A router spindle is cooled by a fan on its own shaft, which turns at up to 24,000 rpm in either direction, draws air in along the axis and throws it outward into a cover 85x98 mm inside. Measured rearward from the bearing seat's flat face, a fixed spout of 25 mm diameter stands out 4 mm, and the cover's inlet ring, 50 mm inside, ends at 28.5 mm. The fan sits on a steel hub of 16 mm diameter, with a groove and a knurl round it, that ends at 17.5 mm; a nut bears on that end. Dust should find no straight way past the spout.

Nine thin blades on a disc are a moulding job. PA6-GF30 is light and strong: at 62 mm diameter the rim runs at 78 m/s, and its own hoop stress is about 1,350 × 78² = 8 MPa. The blades pull on the disc as well, so the fan is to be tested above full speed.

The blades are straight and radial, so they work in both directions. They stand 19.5 mm above the disc and end 1.5 mm short of the inlet ring. Their inner edges slope out to a 44 mm eye, which lets air in from the 50 mm ring. Slight taper gives the mould its draft.

The fan is moulded round the hub and fills its groove and knurl, so it can neither slide off nor turn on the hub. Its 21 mm boss stops 0.5 mm short of the hub's end, so the nut presses on steel only.

On the back, a skirt 2 mm thick runs round the spout with 0.5 mm of clearance, and dust has to turn back on itself to pass.

The model, in CadQuery:

```python
"""Fan.

z runs rearward from the disc's front face, which lies 5 mm behind the bearing seat's flat face.
Names that end in _Y are stations that count forward from a plane 5 mm ahead of that flat face.
"""

import cadquery as cq

MAZE_END_GAP = 1
REAR_Y = 7
LOCK_B = 8
SEAT_T = 5
SPOUT_D = 25
SPOUT_L = 4
FAN_D, FAN_T, FAN_BOSS, FAN_BOSS_L, FAN_EYE, SKIRT_T, BLADES, BLADE_H, BLADE_T = 62, 2.5, 21, 12, 44, 2, 9, 22, 2
FAN_HUB = 16
FAN_HUB_L = 19.5
FAN_HUB_GROOVE = (14.5, 12, 14)
FAN_HUB_Y = REAR_Y - LOCK_B - 2
SPOUT_Y = -SEAT_T - SPOUT_L
FAN_Y = SPOUT_Y - MAZE_END_GAP
LIP_GAP = 0.5
FAN_HUB_OUTSIDE = [(FAN_HUB - 0.6, 0), (FAN_HUB, 0.3), (FAN_HUB, FAN_HUB_L)]


def turned(outline):
    """A solid of revolution about Z from (diameter, z) points."""
    return (
        cq.Workplane("XZ")
        .polyline([(d / 2, z) for d, z in outline])
        .close()
        .revolve(360, (0, 0, 0), (0, 1, 0))
    )


def ring(outside, inside, start, end):
    return turned([(inside, start), (outside, start), (outside, end), (inside, end)])


def fan_hub_blank():
    """The hub's outside; its knurl is left off."""
    blank = turned([(0, 0), *FAN_HUB_OUTSIDE, (0, FAN_HUB_L)])
    return blank.cut(ring(FAN_HUB, *FAN_HUB_GROOVE))


skirt = SPOUT_D + 2 * LIP_GAP
fan = (
    cq.Workplane("XY")
    .polarArray(FAN_D / 4 + 3, 0, 360, BLADES)
    .rect(FAN_D / 2, BLADE_T)
    .extrude(BLADE_H, taper=0.7)
    .intersect(turned([(0, 0), (FAN_D - 1, 0), (FAN_D - 2, BLADE_H), (FAN_EYE, BLADE_H), (FAN_BOSS + 4, FAN_BOSS_L - 1), (0, FAN_BOSS_L - 1)]))
    .union(turned([(0, 0), (FAN_D, 0), (FAN_D - 0.2, FAN_T), (FAN_BOSS + 0.5, FAN_T), (FAN_BOSS, FAN_BOSS_L), (0, FAN_BOSS_L)]))
    .union(turned([(skirt, 0), (skirt + 0.2, -SPOUT_L), (skirt + 2 * SKIRT_T - 0.2, -SPOUT_L), (skirt + 2 * SKIRT_T, 0)]))
    .cut(fan_hub_blank().translate((0, 0, FAN_Y - FAN_HUB_Y)))
)

result = fan
```
